Between a welding robot's round foot, 156 mm across, and the hexagonal pad below it, 158 mm across flats, no welding current may pass, even when grinding dust and metal chips collect on the joint. Six M8 screws on a 133 mm circle clamp the two with 14 kN each and pass in insulating sleeves of 9.8 mm, the first at 55° from a corner of the pad, while two 6 mm ceramic dowels cross at 205 and 325° on the same circle. Both neighbours are open inside a diameter of 100 mm, and the foot's electrics must stay free of dust; 200 a year.

The plate must insulate and not creep under the screws. Phenolic laminate does both, and as a flat sheet it can be milled on a router without tooling of its own. It must not be laser cut: the beam chars the resin, and the carbon left on the walls of the holes could lead current from foot to pad.

It is 2 mm thick. The clamp force of 6 x 14 = 84 kN spreads over about 10,000 mm² of the foot's rim, so the pressure is only some 8 MPa.

The outline is a hexagon 164 mm across flats, 3 mm beyond the pad on every side and 4 mm beyond the foot at the flats. A small chip lying on the joint therefore can't touch both metals at once.

The middle stays closed, which shuts the foot against dust from below. The holes are 10.4 mm for the sleeves and 6.4 mm for the dowels. The dowels locate foot and pad directly, so the plate only has to drop over them.

The part in FreeCAD (millimetres):

```python
"""Insulating plate. It stands out beyond foot and pad, so that no chip lies on both, and shuts the foot against dust."""

import math
import FreeCAD as App
import Part
from FreeCAD import Vector

FOOT_PCD = 133
FOOT_N = 6
FOOT_TURN = 85  # how far the foot and its holes are turned from a corner of the pad
FOOT_DOWEL = 6
FOOT_DOWELS = (120, 240)
INSULATOR_T = 2
INSULATOR_LIP = 3
SLEEVE_HOLE = 10
CARRIER_PAD_W = 158


def sin(angle):
    return math.sin(math.radians(angle))


def cos(angle):
    return math.cos(math.radians(angle))


def spots(pcd, angles):
    return [Vector(pcd / 2 * cos(a), pcd / 2 * sin(a), 0) for a in angles]


def evenly(count, start=0):
    return [start + 360 * k / count for k in range(count)]


CARRIER_HOLES = spots(FOOT_PCD, evenly(FOOT_N, 30 + FOOT_TURN))
CARRIER_DOWELS = spots(FOOT_PCD, [angle + FOOT_TURN for angle in FOOT_DOWELS])

corners = spots((CARRIER_PAD_W + 2 * INSULATOR_LIP) / cos(30), evenly(6))
plate = Part.Face(Part.makePolygon(corners + corners[:1])).extrude(Vector(0, 0, INSULATOR_T))

holes = [Part.makeCylinder((SLEEVE_HOLE + 0.4) / 2, INSULATOR_T, p) for p in CARRIER_HOLES]
holes += [Part.makeCylinder((FOOT_DOWEL + 0.4) / 2, INSULATOR_T, p) for p in CARRIER_DOWELS]
plate = plate.cut(holes)

result = plate
Part.show(result)
```
